Floorboards carry their tongue at different heights, and our nailer has to hit the corner above it on all of them. We want a loose insert that the fitter puts between the tool's foot and its sole pad.

Without an insert, the drive line meets the board's edge 8.5 mm below the finished face, which suits tongues 8 mm down. Other boards have them at 6.5 and 4.5 mm; within 0.5 mm is good enough.

The pad spans x 1.2 to 120 and y ±45. Its sides draw in to ±40 between x 26 and 91.5, and its edge at x 1.2 has a notch 11 mm wide, reaching to x 10. Four M6 screws at x 13.5 and 104.5, y ±32, hold it; they enter the foot's threads by 11 mm and should keep at least 6 mm. Blows of 2 kN pass through. Sets for 4,000 tools a year; fewer different pieces is better.

One thickness can serve both cases. A 2 mm sheet lowers the pad so that the drive line meets the edge 6.5 mm below the face, and two sheets make it 4.5 mm, both exactly at the tongue. So each tool gets two identical pieces, 8,000 a year. With both fitted, the same M6 screws still hold by 7 mm, and no longer set is needed.

A flat sheet with holes needs no mould: it is cut from PP sheet on a steel-rule die. PP is tough, does not take up water and costs little.

The outline follows the pad's, waist and notch included, so nothing sticks out and the pad is backed wherever the foot bears. The foot's sole has cored pockets, which the sheet only bridges, but the blow spreads as widely as without an insert, and the pad gets no new gap to bend into. The four 6.6 mm holes clear the M6 screws.

The model, in FreeCAD:

```python
"""Spacer."""

import FreeCAD as App
import Part
from FreeCAD import Vector

FOOT_Y = 45
WAIST_Y = 40
WAIST = (26, 91.5)
TOE_X = 120
PAD_X = 1.2
PAD_NOTCH = (10, 5.5)
PAD_SCREWS = [(x, y) for x in (13.5, 104.5) for y in (-32, 32)]
SPACER_T = 2


def plate(points, thickness):
    """A plate through (x, y) or (x, y, corner radius)."""
    outline = [Vector(p[0], p[1], 0) for p in points]
    wire = Part.makePolygon(outline + outline[:1])
    body = Part.Face(wire).extrude(Vector(0, 0, thickness))
    for x, y, r in (p for p in points if len(p) > 2):
        corner = Vector(x, y, thickness / 2)
        edge = min(body.Edges, key=lambda e: e.CenterOfMass.distanceToPoint(corner))
        body = body.makeFillet(r, [edge])
    return body


PAD_HALF = [(*PAD_NOTCH, 3), (PAD_X, PAD_NOTCH[1]), (PAD_X, FOOT_Y, 1), (WAIST[0], FOOT_Y, 1), (WAIST[0], WAIST_Y, 2), (WAIST[1], WAIST_Y, 2), (WAIST[1], FOOT_Y, 1), (TOE_X, FOOT_Y, 6)]
PAD = [(x, -y, *r) for x, y, *r in PAD_HALF] + PAD_HALF[::-1]

# Goes between foot and pad, for thinner boards
spacer = plate(PAD, SPACER_T)
for x, y in PAD_SCREWS:
    spacer = spacer.cut(Part.makeCylinder(6.6 / 2, SPACER_T + 2, Vector(x, y, -1)))

result = spacer
Part.show(result)
```
